- Carries three road wheels inside one rubber track of a 418 kg mower.
- Datum: the front wheel's axis; distances run rearward. Axles at 0, 278 and 556 mm, each held by an M12 bolt at both ends.
- Wheels: 120 mm across, 34 mm wide, hub 56 mm wide.
- Cheeks for idler and top roller lie against both sides, 80 mm apart.
- Three ribs to the chassis meet its inner side at 138, 258 and 503 mm. A fourth, 8 mm thick, meets the inner cheek at 700 mm and lies across the beam's top, to hold up the outer leg.
- Two M12 bolts at 640 and 740 mm, 6 mm above the axles, hold the sprocket's outer bearing: up to 4 kN.
- The 15 mm thick sprocket turns about a point at 838 mm, 47 mm up, with a tip radius of 122 mm.
- The track's guide lugs pass 44 mm below the axles.
- Worst load: 4.1 kN on one axle.
- Mud and stones; 600 a year.

Each axle wants a support on both sides of its wheel, so the beam is an upside-down channel: 80 mm wide to suit the cheeks, 798 mm long, with legs of 72 mm. It is open below, so mud can fall out. The legs end 27 mm below the axles and clear the guide lugs by 17 mm.

One sheet of 4 mm S235, laser-cut and folded twice, keeps all axle holes in one setting. That leaves 72 mm between the legs for the 56 mm hubs. With 4.1 kN on one axle, each hole edge bears 4,100 / (2 x 12 x 4) = 43 MPa.

The wheels rise through the top, so it has two windows of 108 x 40 mm and, for the front wheel, a slot 86 mm long and 40 mm wide that is open at the front end, with 3 mm beside each wheel. A fourth opening runs out at the rear end and lets the sprocket in. It starts just behind the last rib, where the top is still whole.

The 13 mm holes give the M12 bolts room for welding error.

The model, in build123d:

```python
"""Track beam. x runs across from the beam's middle, y to the rear, z up from the ground; the front wheel's axis, the brief's datum, lies at y = -388, z = 94."""

from math import acos, sin, tan
from build123d import *

SIDE_LOW = 67
CARCASS = 16
TREAD = 18
WHEEL_D = 120
WHEEL_W = 34
WHEEL_Y = (-388, -110, 168)
AXLE_Z = TREAD + CARCASS + WHEEL_D / 2
IDLER = (-428, 234)
ROLLER = (240, 286)  # carries the top run
AXLES = [IDLER, ROLLER, *[(y, AXLE_Z) for y in WHEEL_Y]]
BEAM_W, BEAM_T, BEAM_TOP, BEAM_Y = 80, 4, AXLE_Z + 45, (-420, 378)
REAR_RIB_Y = 312
RIB_T = 8
SUPPORT_BOLTS = [(y, AXLE_Z + 6) for y in (252, 352)]


def section(y=0):
    """The plane across the machine at y: x to the right, z up, facing the front."""
    return Plane.XZ.offset(-y)


def outline(plane, corners):
    """A polygon; a third number rounds that corner."""
    points, edges, ends = [Vector(*c[:2]) for c in corners], [], []
    for k, p in enumerate(points):
        if len(corners[k]) == 2:
            ends.append((p, p))
            continue
        a, b = (points[k - 1] - p).normalized(), (points[(k + 1) % len(points)] - p).normalized()
        half, r = acos(a.dot(b)) / 2, corners[k][2]
        ends.append((p + a * (r / tan(half)), p + b * (r / tan(half))))
        edges.append(Edge.make_three_point_arc(ends[-1][0], p + (a + b).normalized() * (r / sin(half) - r), ends[-1][1]))
    edges += [Edge.make_line(ends[k - 1][1], ends[k][0]) for k in range(len(ends)) if (ends[k - 1][1] - ends[k][0]).length > 1e-6]
    face = Face(Wire(edges))
    return plane * (face if face.normal_at().Z > 0 else -face)


def box(plane, x0, x1, y0, y1, r=0):
    return outline(plane, [(x, y, r) if r else (x, y) for x, y in ((x0, y0), (x1, y0), (x1, y1), (x0, y1))])


def folded(plane, line, t, r=None):
    """Section of a folded sheet: one face follows the line, the metal lies to its left; r is the inside radius."""
    r, points = r or t, [Vector(*p) for p in line]
    lefts = [Vector(0, 0, 1).cross(b - a).normalized() for a, b in zip(points, points[1:])]
    near, far = [], []
    for k, p in enumerate(points):
        a, b = lefts[max(k - 1, 0)], lefts[min(k, len(lefts) - 1)]
        q, turn = p + (a + b) * (t / (1 + a.dot(b))), a.cross(b).Z
        radii = [()] * 2 if abs(turn) < 1e-9 else [(r + t,), (r,)] if turn > 0 else [(r,), (r + t,)]
        near.append((p.X, p.Y, *radii[0]))
        far.append((q.X, q.Y, *radii[1]))
    return outline(plane, near + far[::-1])


def discs(plane, d, centres=((0, 0),)):
    with BuildSketch(plane) as sketch:
        with Locations(*centres):
            Circle(d / 2)
    return sketch.sketch


CUT_OUT = Mode.SUBTRACT

half, (y0, y1), window = BEAM_W / 2, BEAM_Y, WHEEL_W / 2 + 3
with BuildPart() as beam:
    extrude(folded(section(y1), [(half, SIDE_LOW), (half, BEAM_TOP), (-half, BEAM_TOP), (-half, SIDE_LOW)], BEAM_T), y1 - y0)
    top = Plane.XY.offset(BEAM_TOP)
    for a, b in (*[(y - 54, y + 54) for y in WHEEL_Y], (REAR_RIB_Y + RIB_T, y1 + 20)):
        extrude(box(top, -window, window, a, b, 8), -BEAM_T, mode=CUT_OUT)
    for holes in (discs(Plane.YZ, 13, AXLES[2:]), discs(Plane.YZ, 13, SUPPORT_BOLTS)):
        extrude(holes, BEAM_W, both=True, mode=CUT_OUT)

result = beam.part
```
